We need the second storey of a small robot car. Zero is this deck's top at mid-length, nose at -y; the body below is 150 x 260 mm with 20 mm corners.

- Main deck: top at z = -52, M3 fixings from above at (±65, 14.5) and (±10, 120).
- Lidar: stands on the main deck at y = -89, 53 across, top at z = -16. It must see ahead and lift out upwards.
- Nose: a rail low across the front, for lifting the 4.2 kg car by hand. Two feet at x = ±46, each 14 mm wide and welded behind it, will tie it to the main deck.
- Computer: M2.5 holes at 58 x 49 round (19, 71).
- Top deck with 4 kg on it: M3 from above at (±57, 14.5) and (0, 114.5).
- Leads with USB plugs rise at (36, 106).

Volume is 1,500 a year.

Deck, legs and nose rail can all unfold into one blank, so I cut them from a single sheet of 1.5 mm 5052-H32, light and easy to fold. Two side legs 19.5 mm wide and a rear web 37 wide turn down to feet on the main deck. Holes of 6.2 mm above the feet let each M3 screw and its driver through.

In front, two arches only 9 mm wide are rolled to a radius of 192.5 and come down to the nose, joined there by a level band of 11.5. The space between them is open, so the lidar looks out ahead and lifts out upwards. If a hand 80 mm wide lifts 41 N on the band between its feet, the band sees about 124 MPa; yield is 193. Beside the feet's welds yield drops to about 90, but with its ends held fast the band sees only about 62 there (41 x 78 / 12 = 267 N mm).

If the arches ran on down to the main deck, no hand would get hold of the band: its front edge would lie 0.4 mm above the body, its rear edge 8 mm above the main deck, and the lidar 5 mm behind it. So a bend of 32° turns the arches level with their top at z = -30, where the lidar's turning head begins. That leaves 20.5 mm under the band, and fingertips reach 14 mm under it from the front. The bend crosses only the two arches, behind the rounded corners of the space between them.

The two feet are pieces of their own, so the model below lacks them. I ask their designer to make them 20.5 mm high, to stand under the band flush with its rear edge, where they are welded from behind.

Clinch nuts in 4.2 mm holes take the top deck's screws. A 30 x 14 slot passes the USB plugs, and further windows open the deck over the space below.

The part in CadQuery (millimetres):

```python
"""Middle deck. Deck, rolled arches with their nose band, two legs and the rear web in one blank; z = 0 is its top."""

import math
import cadquery as cq

SHEET = 1.5
M25_CLEAR = 2.9
CLINCH_HOLE = 4.2
DRIVER_HOLE = 6.2  # lets an M3 screw through on its driver
M3_WIDE = 3.8  # where a screw meets a bent or welded piece
ANTENNA_X = 59
ANTENNA_Y = 114.5
LENGTH, WIDTH, CORNER_R = 260, 150, 20
SIDE, END = WIDTH / 2, LENGTH / 2
DECK_Z = 86.5
LUG_HOLE = 8.5
LEG_Y, LEG_W = 14.5, 19.5
SIDE_FEET = [(s * (SIDE - SHEET - LUG_HOLE), LEG_Y) for s in (1, -1)]
REAR_FEET = [(s * 10, END - SHEET - LUG_HOLE) for s in (1, -1)]
MIDDLE_PASSAGE = (36, 106, 30, 14)
MIDDLE_Z = 138.5
ARCH_R, ARCH_W, BAND_W, WINDOW_R, WINDOW_Y = 192.5, 9, 11.5, 13, -3
BAND_Z = -30  # top of the nose band: fingers fit under it, and the lidar looks out over it
WEB_W, FOOT_L = 37, 19
MIDDLE_WINDOWS = [(-10.5, 26, 35, 33, 4), (16, 71, 58, 37, 5), (-50.5, 55, 19, 46, 9), (32, 33, 19, 12, 5.5)]  # x, y, sizes, radius
MIDDLE_HOLES = [(33, 6, 3.4), (37, 117, 3.0), (47, 25, 3.4), (ANTENNA_X, ANTENNA_Y, 6.5)]  # x, y, diameter; mirrored
TOP_FEET = [(57, LEG_Y), (-57, LEG_Y), (0, ANTENNA_Y)]
HOLE_PATTERN = (58, 49)  # the single-board computer pattern
COMPUTER_AT = (19, 71)

drop, bend = MIDDLE_Z - DECK_Z, 2 * SHEET


def folded(workplane, face):
    """Section of a bent sheet: foot, upright with its outer side at face, and the return into the deck."""
    return (
        workplane.moveTo(face - FOOT_L, -drop)
        .hLineTo(face - bend)
        .tangentArcPoint((face, -drop + bend), relative=False)
        .vLineTo(-bend)
        .tangentArcPoint((face - bend, 0), relative=False)
        .hLineTo(face - 2 * bend)
        .vLineTo(-SHEET)
        .hLineTo(face - bend)
        .tangentArcPoint((face - SHEET, -bend), relative=False)
        .vLineTo(-drop + bend)
        .tangentArcPoint((face - bend, -drop + SHEET), relative=False)
        .hLineTo(face - FOOT_L)
        .close()
    )


sweep = 90 - math.degrees(math.asin((ARCH_R + SHEET + BAND_Z) / (ARCH_R + SHEET)))
leg_front, leg_back = LEG_Y - LEG_W / 2 - SHEET, LEG_Y + LEG_W / 2 + SHEET
knee = -(ARCH_R + SHEET) * math.sin(math.radians(sweep))  # from here to the nose the sheet is level

outline = [(SIDE, 0), (SIDE, leg_front), (SIDE - bend - 1, leg_front), (SIDE - bend - 1, leg_back), (SIDE, leg_back),
           (SIDE, END), (WEB_W / 2 + SHEET, END), (WEB_W / 2 + SHEET, END - bend - 1)]
deck = (
    cq.Workplane("XY")
    .polyline(outline + [(-x, y) for x, y in reversed(outline)])
    .close()
    .extrude(-SHEET)
    .edges("|Z and >Y and (>X or <X)")
    .fillet(CORNER_R)
)
arches = (
    cq.Workplane("XZ")
    .center(0, 0)
    .moveTo(0, -SHEET / 2)
    .rect(WIDTH, SHEET)
    .revolve(sweep, (0, -ARCH_R, 0), (1, -ARCH_R, 0))
)

# The bend that turns the arches level, then the nose with its band
level_bend = (
    cq.Workplane("XZ", origin=(0, knee, BAND_Z))
    .moveTo(0, -SHEET / 2)
    .rect(WIDTH, SHEET)
    .revolve(sweep, (0, SHEET, 0), (1, SHEET, 0))
)
nose = (
    cq.Workplane("XY", origin=(0, -END, BAND_Z - SHEET))
    .box(WIDTH, END + knee, SHEET, centered=(True, False, False))
    .edges("|Z and <Y and (>X or <X)")
    .fillet(CORNER_R)
)
deck = deck.union(arches).union(level_bend).union(nose)

# The window between the arches ends at the band
window = (
    cq.Workplane("XY", origin=(0, BAND_W - END, -drop))
    .box(WIDTH - 2 * ARCH_W, END - BAND_W + WINDOW_Y, drop, centered=(True, False, False))
    .edges("|Z")
    .fillet(WINDOW_R)
)
deck = deck.cut(window)

leg = folded(cq.Workplane("XZ", origin=(0, LEG_Y, 0)), SIDE).extrude(LEG_W / 2, both=True)
web = folded(cq.Workplane("YZ"), END).extrude(WEB_W / 2, both=True)
deck = deck.union(leg).union(leg.mirror("YZ")).union(web)

for x, y, width, length, radius in MIDDLE_WINDOWS:
    opening = cq.Workplane("XY", origin=(x, y, 0)).rect(width, length).extrude(-SHEET).edges("|Z").fillet(radius)
    deck = deck.cut(opening)

top = cq.Workplane("XY")
deck = deck.copyWorkplane(top).pushPoints([MIDDLE_PASSAGE[:2]]).slot2D(*MIDDLE_PASSAGE[2:]).cutBlind(-SHEET)
for x, y, d in MIDDLE_HOLES:
    deck = deck.copyWorkplane(top).pushPoints([(x, y), (-x, y)]).circle(d / 2).cutBlind(-SHEET)
for places, d in ((TOP_FEET, CLINCH_HOLE), (SIDE_FEET + REAR_FEET, DRIVER_HOLE)):
    deck = deck.copyWorkplane(top).pushPoints(places).circle(d / 2).cutBlind(-SHEET)
deck = (
    deck.copyWorkplane(cq.Workplane("XY", origin=(*COMPUTER_AT, 0)))
    .rarray(*HOLE_PATTERN, 2, 2)
    .circle(M25_CLEAR / 2)
    .cutBlind(-SHEET)
)
deck = (
    deck.copyWorkplane(cq.Workplane("XY", origin=(0, 0, -drop)))
    .pushPoints(SIDE_FEET + REAR_FEET)
    .circle(M3_WIDE / 2)
    .cutBlind(SHEET)
)

result = deck
```
